Cables lie loose in the hollow pedestal of a small robot, and this plate closes it from below so that they stay off the table. The pedestal's lower edge is 4 mm above the table. Measured from the centre of its round front, the opening has a 72 mm front radius, ends 125 mm to the rear and is 51 mm to each side there; the walls round it are 6 mm thick, 5 mm at the rear. Mounting pads reach down to the table from 1 mm inside the walls' outer face. M3 threads wait 35 mm forward, 60 mm to each side, and 100 mm rearward, 53 mm to each side. The plate bears only the cables' weight, indoors, and 1,000 are needed yearly.

Only 4 mm of height is free, and a button-head M3 screw takes 1.65 mm of it. With 1.5 mm sheet the heads end 0.85 mm above the table, so the pedestal cannot rock on them. The load is a few cables, so aluminium 5052 is enough, and it needs no coating in a dry hall.

The outline follows the pedestal 2.5 mm inside its outer face, with a 75.5 mm front radius and its rear edge at 129 mm. It laps the side walls by 3.5 mm and stays at least 1.5 mm clear of the pads. Four 3.4 mm holes match the threads. The plate is flat, so laser cutting and deburring finish it without a tool.

CAD program (FreeCAD, mm):

```python
"""Floor plate."""

import math
import FreeCAD as App
import Part
from FreeCAD import Vector

CLEAR = {3: 3.4, 4: 4.5, 5: 5.5, 6: 6.6, 8: 9}
SHEET = 1.5


def polar(radius, angle):
    return Vector(radius * math.cos(math.radians(angle)), radius * math.sin(math.radians(angle)), 0)


def both(*places):
    """Each place and its twin across the centre line."""
    return [(x, side * y) for x, y in places for side in (1, -1)]


BASE_RADIUS = 78
BASE_REAR = 130
BASE_REAR_HALF = 57
FLOOR_HOLES = both((-35, 60), (100, 53))


def band(*circles):
    """The outline of a band round circles (x, y, radius), listed anticlockwise."""
    ways = [math.degrees(math.atan2(b[1] - a[1], b[0] - a[0]) - math.acos((a[2] - b[2]) / math.dist(a[:2], b[:2]))) for a, b in zip(circles, circles[1:] + circles[:1])]
    edges = []
    for k, (x, y, r) in enumerate(circles):
        u, v, s = circles[(k + 1) % len(circles)]
        centre = Vector(x, y, 0)
        start = ways[k - 1]
        sweep = (ways[k] - start) % 360
        end = centre + polar(r, ways[k])
        edges.append(Part.Arc(centre + polar(r, start), centre + polar(r, start + sweep / 2), end).toShape())
        edges.append(Part.LineSegment(end, Vector(u, v, 0) + polar(s, ways[k])).toShape())
    return Part.Face(Part.Wire(edges))


def pedestal_plan(inset, rear, corner):
    half = BASE_REAR_HALF - inset - corner
    return band((0, 0, BASE_RADIUS - inset), (rear - corner, -half, corner), (rear - corner, half, corner))


def pierced(outline, thick, *holes):
    """A flat sheet with groups of round holes (diameter, places)."""
    sheet = outline.extrude(Vector(0, 0, thick))
    for diameter, places in holes:
        sheet = sheet.cut([Part.makeCylinder(diameter / 2, thick + 2, Vector(x, y, -1)) for x, y in places])
    return sheet


result = pierced(pedestal_plan(2.5, BASE_REAR - 1, 5), SHEET, (CLEAR[3], FLOOR_HOLES))
Part.show(result)
```
